- Level floor of a delivery robot: running gear below, cargo bin and nose above. 200 a year; rain, road salt.
- Datum: robot's centre; x aft, y sideways, mm.
- Body skin around it: x -455 to 450, y ±268; ends curved R1000 and R2000, corners R80 and R65.
- Below: keel, M4 at x -262, -130, 0, 130, 250, 368, y ±132. Differential post, eight M5 on a 36 circle at the centre, 12 kN sideways. Rubber buffers, 30 across, strike at (±250, ±171). Steering motors swing to within 0.3 of the underside round (-80, -180) and (80, 180).
- Above, M4: bin (-70, 135, 340; ±98), bulkhead (-221; ±107, ±175), face carrier (-383, ±100), speaker (54 square at -345, 185), nose (-426, ±18).
- Openings: cables, 25 across (-255, ±60); sensors, 30 across (-440, ±172).

Everything that meets the deck does so on one level, so it stays a flat sheet: 5052 aluminium, laser-cut and powder coated against salt.

The post decides the thickness. Its 12 kN over eight M5 screws is 1.5 kN each, and on 2.5 mm of sheet that bears with 1,500 / (5 × 2.5) = 120 MPa, below the metal's yield.

The outline runs 7 to 9 mm inside the body's outer face, least at the nose, where the face already rounds under, so the covers can be shifted to even their seams.

Four windows, two of 280 × 84 mm and two of 90 × 84 mm, save about 0.4 kg. The long pair lies over the steering motors, which would otherwise pass 0.3 mm under the sheet. Metal is left where the buffers strike.

All pieces above but the nose are screwed into clinch nuts in 5.4 mm holes, because 2.5 mm is too thin for a good M4 thread. The speaker sounds through nineteen 7 mm holes.

CAD program (build123d, mm):

```python
"""Deck."""

import math
from build123d import *

PIVOT_Y = 205
DRAFT = 3
HALF_W = 268
SKIRT_Z = 285
NOSE_R, NOSE_CORNER_R, TAIL_R, TAIL_CORNER_R = 1000, 80, 2000, 65  # in plan
NOSE_X, TAIL_X = -459, 450
LEAN = 4  # of the body's front face, in degrees
BOSS_Y = 172
BOSS_X = -456
SHEET = 2.5  # aluminium 5052
FLANGE_HOLE_Y = 132
DECK_Z, DECK_INSET = 310, 7  # top face, above the ground; the outline lies 2 further inside the body than this inset
BULKHEAD_X = -206
CARRIER_X = -398
GROMMET_HOLE = 25
DECK_WINDOW = (280, 84)
REAR_WINDOW, REAR_WINDOW_X = (90, 84), 330
CLEAR = {3: 3.4, 4: 4.5, 5: 5.5, 6: 6.6, 8: 9}
CLINCH_HOLE = 5.4


def both(points):
    """Points and their mirror images across the centre line."""
    return [(x, side * y) for x, y in points for side in (-1, 1)]


def corners(x, y, dx, dy):
    return [(x + i * dx / 2, y + j * dy / 2) for i in (-1, 1) for j in (-1, 1)]


DECK_SCREWS = both([(x, FLANGE_HOLE_Y) for x in (-262, -130, 0, 130, 250, 368)])
DECK_GROMMETS = both([(-255, 60)])
SONAR_NOTCHES, SONAR_NOTCH = both([(BOSS_X + 16, BOSS_Y)]), 30
BULKHEAD_SCREWS = both([(BULKHEAD_X - 15, 107), (BULKHEAD_X - 15, 175)])
CARRIER_SCREWS = both([(CARRIER_X + 15, 100)])
CHIN_BLOCK_X = -418
CHIN_SCREWS = both([(CHIN_BLOCK_X - 8, 18)])
BEAM_Y = 25  # of the steering motors, inward from PIVOT_Y
LINK = 121  # length of the differential's links, under the deck
BAR_PCD = 36
BAR_SCREWS = 8
BAR_THREAD = 5
BAR_END = (LINK, BEAM_Y - PIVOT_Y)
BIN_SCREWS = both([(x, 98) for x in (-70, 135, 340)])
SPEAKER_AT, SPEAKER_PITCH = (-345, 185), 54


def tan(degrees):
    return math.tan(math.radians(degrees))


def sin(degrees):
    return math.sin(math.radians(degrees))


def cos(degrees):
    return math.cos(math.radians(degrees))


HEAD = (Align.CENTER, Align.CENTER, Align.MAX)


def holes(plane, points, d, depth=SHEET):
    """Round holes that go from the plane into the piece."""
    with Locations(*[plane * Pos(*p) for p in points]):
        Cylinder(d / 2, depth, align=HEAD, mode=Mode.SUBTRACT)


def windows(plane, points, size):
    """Openings with round corners, which lighten a sheet."""
    with BuildSketch(plane, mode=Mode.PRIVATE) as openings:
        with Locations(*points):
            RectangleRounded(*size, 12)
    extrude(openings.sketch, -SHEET, mode=Mode.SUBTRACT)


def ring_of(pcd, count, first=0):
    return [(pcd / 2 * cos(first + 360 * k / count), pcd / 2 * sin(first + 360 * k / count)) for k in range(count)]


def level(z):
    return Plane.XY.offset(z)


def end_plan(z, tip, way, front_inset, side_inset, seam, depth=170, draft=DRAFT):
    """Plan of the nose (way -1) or tail (way 1) at height z. It has the body's full width at the seam, that far from its tip."""
    radius, corner = (NOSE_R - front_inset, NOSE_CORNER_R) if way < 0 else (TAIL_R - front_inset, TAIL_CORNER_R)
    sag = radius - math.sqrt(radius ** 2 - (HALF_W - side_inset) ** 2)
    narrow, wide = (HALF_W - side_inset + (x - seam) * tan(draft) for x in (front_inset + sag, depth))
    apex, root = tip - way * front_inset, tip - way * depth
    edge = apex - way * (radius - math.sqrt(radius ** 2 - narrow ** 2))
    with BuildSketch(level(z)) as plan:
        with BuildLine():
            ThreePointArc((edge, -narrow), (apex, 0), (edge, narrow))
            Polyline((edge, narrow), (root, wide), (root, -wide), (edge, -narrow))
        make_face()
        fillet([v for v in plan.vertices() if abs(v.X - edge) < 0.1], corner - side_inset)
    return plan.sketch.face()


def face_x(z):
    """Where the middle of the leaning face lies at height z."""
    return NOSE_X + (z - SKIRT_Z) * tan(LEAN)


SPEAKER_SCREWS = corners(*SPEAKER_AT, SPEAKER_PITCH, SPEAKER_PITCH)

with BuildPart() as deck:
    with BuildSketch(level(DECK_Z)):
        add(end_plan(0, face_x(DECK_Z), -1, DECK_INSET + 2, DECK_INSET + 2, 0, -face_x(DECK_Z) + 1, 0))
        add(end_plan(0, TAIL_X, 1, DECK_INSET + 2, DECK_INSET + 2, 0, TAIL_X + 1, 0))
    extrude(amount=-SHEET)
    top = level(DECK_Z)
    holes(top, DECK_SCREWS + CHIN_SCREWS, CLEAR[4])
    holes(top, ring_of(BAR_PCD, BAR_SCREWS), CLEAR[BAR_THREAD])
    holes(top, BULKHEAD_SCREWS + CARRIER_SCREWS + BIN_SCREWS + SPEAKER_SCREWS, CLINCH_HOLE)
    holes(top, DECK_GROMMETS, GROMMET_HOLE)
    holes(top, SONAR_NOTCHES, SONAR_NOTCH)
    windows(top, both([(0, BAR_END[1] - 12)]), DECK_WINDOW)  # under the bin, over the steering motors
    windows(top, both([(REAR_WINDOW_X, BAR_END[1] - 12)]), REAR_WINDOW)
    holes(top, [(SPEAKER_AT[0] + x, SPEAKER_AT[1] + y) for x, y in [(0, 0), *ring_of(22, 6), *ring_of(44, 12)]], 7)

result = deck.part
```
